Each rudder servo of a glider hangs in the tailplane's upper skin, which is 3 mm plywood and too thin to hold its screws. Design the piece under the skin that holds them. Two per glider make 200 a year.

Datum: centre of the servo's case, x forward. The case is 66 x 30 mm and reaches 42 mm below the skin's top. Its lugs lie on the skin, with holes for 2.9 mm tapping screws at x = ±39, y = ±8. The screws are 13 mm long and the lugs 3.5 mm thick. A 4 mm lead leaves the front end of the case and goes down with it.

Inside, the spar is 73 mm ahead of the datum, and the skin starts to curve 70 mm behind it. The nearest rib is 33 mm to one side. At stall the servo gives 16 N m on a 42 mm arm, which at full rudder one way stands only 42° from the pushrod's line. The space is closed but not dry.

The screws reach 6.5 mm below the skin, so the piece must be thicker than that: 12 mm plywood, glued to the skin's underside. At stall the pushrod pulls with 16 / 0.042 = 380 N while the arm is square to it, and with 16 / (0.042 x sin 42°) = 570 N at full rudder. The four screws carry all of this into the ring, and the glue carries it on into the skin.

The opening is 66.6 x 30.6 mm, 0.3 mm clear of the case all round. Outside, the ring measures 116 x 44 mm. It ends 58 mm from the datum, so it stays on the flat part of the skin and clear of the spar, and 22 mm to the side keeps it off the rib.

A round-ended notch, 7 mm wide, runs 15 mm forward from the case between the two front screws. The lead passes there while the servo is lowered in. The outline is laser-cut. The 2 mm pilot holes are drilled, so that the screws bite in clean wood.

The model, in OpenSCAD:

```openscad
// Rudder cradle.

$fn = 96;

servo_l = 66;
servo_w = 30;
servo_holes = [for (x = [-39, 39], y = [-8, 8]) [x, y]];
cradle_t = 12;
rudder_cradle = [116, 44];
lead_notch = [15, 7];

module slot(length, width) {
    hull()
        for (x = [-1, 1] * (length - width) / 2)
            translate([x, 0]) circle(d = width);
}

// The servo's lead goes down through the notch ahead of its case.
module make_rudder_cradle() {
    linear_extrude(height = cradle_t, center = true)
        difference() {
            square(rudder_cradle, center = true);
            square([servo_l + 0.6, servo_w + 0.6], center = true);
            translate([servo_l / 2, 0]) slot(2 * lead_notch[0], lead_notch[1]);
            for (p = servo_holes)
                translate(p) circle(d = 2);
        }
}

make_rudder_cradle();
```
